- The output spindle of a hydraulic door closer: it turns a piston's travel into arm rotation. Datum: its axis and mid-length.
- Rack: module 1.5, 20 degree pressure angle, 17 mm wide, pitch line 9.6 mm from the axis. It must move 0.157 mm per degree.
- Two needle bearings for a 12 mm shaft lie 10.15 to 20.15 mm each side of the middle. A rubber seal on the same diameter follows, up to 23.35 mm.
- Hard thrust washers, 13 mm bore and 19 mm outside, leave 18.3 mm between them.
- It goes in through a threaded hole with a 22.9 mm bore.
- The arm's hub has a 9.5 mm square socket, 7.6 mm deep, with its mouth 26.3 mm and its floor 33.9 mm from the middle. An M6 screw through the hub pulls it down. The hub may go on either end.
- Peak torque 50 Nm, either way. 50,000 a year.

Travel of 0.157 mm per degree means a 9 mm pitch radius, so 12 teeth of module 1.5. Twelve teeth would be undercut as standard, so I shift the profile by 0.4 module, which also suits the rack's 9.6 mm distance. The teeth are then 22.2 mm across and pass the 22.9 mm hole.

The gear is 18 mm wide, 0.15 mm short of each washer. Its root circle of 15.45 mm stands above the 12 mm journals, so a hob can run straight through.

Both ends carry a 9.3 mm square, 7.8 mm long, tapped M6, so either can take the hub. The 0.2 mm of play allows for a formed socket. At 50 Nm the square round its thread sees roughly 340 MPa in shear, far too much for mild steel.

I use 16MnCr5, turned, hobbed, case hardened with the threads plugged, and ground on the journals, since the needles run directly on them. The journals meet the gear in 0.5 mm fillets, which the washers' bores clear.

The model, in FreeCAD:

```python
"""Pinion."""

from math import acos, cos, pi, radians, sin, tan

import FreeCAD as App
import Part
from FreeCAD import Vector

POINT = tan(radians(31))  # height of a drill's point over its radius
SHOULDER_R = 0.5
MODULE, TEETH, SHIFT, BACKLASH, PRESSURE_ANGLE, GEAR_W = 1.5, 12, 0.4, 0.1, 20, 18
PITCH_R, RACK_PITCH = MODULE * TEETH / 2, pi * MODULE
TIP_R, ROOT_R = PITCH_R + MODULE * (1 + SHIFT), PITCH_R - MODULE * (1.25 - SHIFT)
JOURNAL_D, SQUARE, SQUARE_PLAY, SQUARE_CORNER_D, SQUARE_Z, SPINDLE_Z = 12, 9.5, 0.2, 11.8, 26.1, 33.9
SPINDLE_M, SPINDLE_TAP_L, SPINDLE_DRILL_L = 6, 14, 17


def section(points):
    """Half section of a round piece from (diameter, z) corners."""
    corners = [Vector(d / 2, 0, z) for d, z in points]
    return Part.Face(Part.makePolygon(corners + corners[:1]))


def drill(at, along, d, depth, point=POINT):
    """A drilled hole, with its point, to cut from a part."""
    hole = Part.makeCylinder(d / 2, depth + 1, at - along, along)
    if point:
        hole = hole.fuse(Part.makeCone(d / 2, 0, point * d / 2, at + along * depth, along))
    return hole


def pinion_outline(stock=0):
    """From the gear's face to one end."""
    d = JOURNAL_D + 2 * stock
    return [(2 * TIP_R, GEAR_W / 2), (d, GEAR_W / 2), (d, SQUARE_Z - 0.6), (SQUARE_CORNER_D, SQUARE_Z),
            (SQUARE_CORNER_D, SPINDLE_Z - 0.4), (SQUARE_CORNER_D - 0.5, SPINDLE_Z)]


def spline(points):
    curve = Part.BSplineCurve()
    curve.interpolate(points)
    return curve.toShape()


def tooth_gap():
    """The space between two involute teeth, about +x."""
    base = PITCH_R * cos(radians(PRESSURE_ANGLE))
    involute = lambda r: tan(acos(base / r)) - acos(base / r)
    polar = lambda r, angle: Vector(r * cos(angle), r * sin(angle), 0)
    half = (RACK_PITCH / 2 - 2 * SHIFT * MODULE * tan(radians(PRESSURE_ANGLE)) + BACKLASH) / (2 * PITCH_R) - involute(PITCH_R)
    flank = [polar(r, half + involute(r)) for r in (base + (TIP_R + 0.1 - base) * (k / 5) ** 1.5 for k in range(6))]
    foot = polar(ROOT_R, half)
    other_flank = [Vector(p.x, -p.y, 0) for p in flank[::-1]]
    bottom = Part.makePolygon([other_flank[-1], Vector(foot.x, -foot.y, 0), Vector(ROOT_R, 0, 0), foot, flank[0]])
    top = Part.makePolygon([flank[-1], Vector(TIP_R + 1, 0, 0), other_flank[0]])
    return Part.Face(Part.Wire([*bottom.Edges, spline(flank), *top.Edges, spline(other_flank)]))


outline = pinion_outline()
pinion = section(
    [(0, -SPINDLE_Z), *[(d, -z) for d, z in outline[::-1]], *outline, (0, SPINDLE_Z)]
).revolve(Vector(0, 0, 0), Vector(0, 0, 1), 360)
shoulders = [
    e for e in pinion.Edges
    if isinstance(e.Curve, Part.Circle)
    and abs(2 * e.Curve.Radius - JOURNAL_D) < 0.01
    and abs(e.Curve.Center.z) < GEAR_W
]
pinion = pinion.makeFillet(SHOULDER_R, shoulders)

flats = SQUARE - SQUARE_PLAY
square_end = SQUARE_Z + JOURNAL_D
square = Part.makeBox(flats, flats, 2 * square_end, Vector(-flats / 2, -flats / 2, -square_end))
for side in (1, -1):
    gap = tooth_gap().extrude(Vector(0, 0, side * GEAR_W / 2))
    gaps = [gap.rotated(Vector(0, 0, 0), Vector(0, 0, 1), (180 + 360 * k) / TEETH) for k in range(TEETH)]
    around_square = Part.makeCylinder(
        JOURNAL_D, JOURNAL_D, Vector(0, 0, side * SQUARE_Z), Vector(0, 0, side)
    ).cut(square)
    end, inward = Vector(0, 0, side * SPINDLE_Z), Vector(0, 0, -side)
    pinion = (
        pinion.cut(gaps)
        .cut(around_square)
        .cut(drill(end, inward, SPINDLE_M - 1, SPINDLE_DRILL_L))
        .cut(drill(end, inward, SPINDLE_M, SPINDLE_TAP_L, 0))
    )

result = pinion.removeSplitter()
Part.show(result)
```
